- Guides and seals a piston rod where it passes from an air cylinder into a greased chamber.
- Datum: the cylinder's roof, on the rod's axis. The wall above it is 3.4 thick, aluminium, with a 17 mm hole.
- Rod: hardened and ground steel, 12.94 across, sliding 11.6.
- Seal: stock O-ring 13 × 1.5.
- Piston: must stop on this part, 5.1 below the roof, with up to 1,900 N. Its top has a recess 22 across for it.
- Side load from the rod: about 2,200 N when the mechanism jams.
- 8 bar on the cylinder side; nothing may leak round the outside. One per gripper, 300 a year.

A 3.4 mm wall is too thin for a bearing and a seal, so the bush grows downward into the piston's recess. It is 8.5 mm long overall, with a 21 mm flange 5.1 mm thick that rests against the roof. Both air pressure and the piston's stop push the flange home.

Phosphor bronze runs well on a hardened rod. Above the seal groove 5 mm of bore remains: 2,200 / (13 × 5) = 34 MPa, acceptable for a slow, greased stroke.

The groove lies near the cylinder end, so the bearing length stays on the greased side. At 15.5 mm diameter it squeezes the 1.5 mm cord to 1.28 mm, about 15%.

The seat is 17.04 mm for a press fit, with a taper at its end to start it. Pressed in dry, a seat only 3.4 mm long could leak at 8 bar, so the bush goes in with retaining compound on the seat, which seals it. Seat, shoulder, bore and groove are turned in one chucking and so run true to each other.

CAD program (build123d, mm):

```python
"""Rod bush. The origin lies in the flange's face, on which the piston stops."""

from build123d import *

EDGE = 0.3  # broken edges and lead-ins
BODY_Z = 5.5
MOUTH_Z = 6.7
PISTON_STROKE = 11.6
FLOOR_Z = 31
BUSH_SEAT_D, BUSH_TIGHT = 17, 0.04
BUSH_FLANGE_D, BUSH_L = 21, 8.5
BUSH_Z = FLOOR_Z - BUSH_L
ROD_BORE_D = 13
ROD_GROOVE_D, ROD_GROOVE_W, ROD_GROOVE_Z = 15.5, 2, 1.2  # from the flange's face
PILOT_H = MOUTH_Z - BODY_Z
PISTON_Z = BODY_Z + PILOT_H
PISTON_H = 9
PISTON_OVER = 0.3  # left under the roof at the top of the stroke
ROOF_Z = PISTON_Z + PISTON_H + PISTON_STROKE + PISTON_OVER

bore, groove, seat, flange, shoulder = ROD_BORE_D / 2, ROD_GROOVE_D / 2, (BUSH_SEAT_D + BUSH_TIGHT) / 2, BUSH_FLANGE_D / 2, ROOF_Z - BUSH_Z
with BuildPart() as bush:
    with BuildSketch(Plane.XZ):
        Polygon((bore, 0), (flange - EDGE, 0), (flange, EDGE), (flange, shoulder), (seat, shoulder), (seat, BUSH_L - 2 * EDGE), (seat - EDGE / 2, BUSH_L),
                (bore + EDGE, BUSH_L), (bore, BUSH_L - EDGE), (bore, ROD_GROOVE_Z + ROD_GROOVE_W), (groove, ROD_GROOVE_Z + ROD_GROOVE_W),
                (groove, ROD_GROOVE_Z), (bore, ROD_GROOVE_Z), align=None)
    revolve(axis=Axis.Z)

result = bush.part
```
